Where a drone's folding arm meets its hinge, power leads, and on the two rear arms a spray hose, leave the arm through a hole in a metal socket. Each time the arm folds, up to 67 mm of that loom slides out over the hole's edge, and slides back when it opens.

Design the protection for that edge:

- The hole is 34 mm across and 6 mm deep, measured from the joint face. That face closes flat on another, so nothing may stand beyond it.
- Behind the hole lies the arm tube, 42 mm across inside.
- The loom needs at least 26 mm of clear way.
- It must stay put while the loom drags it toward the joint face.
- Rain and spray liquid get in.
- Four per craft, 4,000 a year.

The loom rubs in both directions, so both edges of the way need a large radius in something soft and hard-wearing. TPU is both, and it can be pressed in without glue. It must be an ether-based grade, since water breaks down the ester-based ones. At 4,000 a year it is injection-moulded.

The body is 34.4 mm across for the 34 mm hole, so it grips by its own squeeze; its front edge is reduced to start it. The bore is 28 mm. That leaves 3.2 mm of wall, enough for radii of 2.3 mm at the front and 2.5 mm at the back.

It goes in from the tube's side. A flange 40.4 mm across and 2 mm thick stays behind the hole, inside the tube's 42 mm. When folding drags the loom outward, the flange bears on the metal and the liner can't follow. When the arm opens, the loom drags it back toward the tube, and there only the squeeze holds it. TPU's grip fades with time and heat, so this is still to be tried on a warm arm, folded and opened many times; if the liner creeps, polyurethane adhesive under the flange must hold it. The front ends 0.3 mm short of the joint face, so it never holds the joint open.

The part in CadQuery (millimetres):

```python
"""Socket liner. The loom slides over its rounded mouth when the arm folds"""

import cadquery as cq

TUBE_START = 6
SLEEVE_WAY = 34
LINER_BORE = 28
LINER_BACK = TUBE_START + 2

r, bore, back = SLEEVE_WAY / 2 + 0.2, LINER_BORE / 2, LINER_BACK
liner = (
    cq.Workplane("XZ")
    .polyline([
        (r - 0.5, 0.3),
        (r - 0.1, 1.2),
        (r, TUBE_START),
        (r + 3, TUBE_START),
        (r + 3, back),
        (bore, back),
        (bore + 0.15, 0.3),
    ])
    .close()
    .revolve(360, (0, 0, 0), (0, 1, 0))
    .faces(">Z").edges(cq.selectors.RadiusNthSelector(0)).fillet(2.5)
    .faces("<Z").edges(cq.selectors.RadiusNthSelector(0)).fillet(2.3)
)

result = liner
```
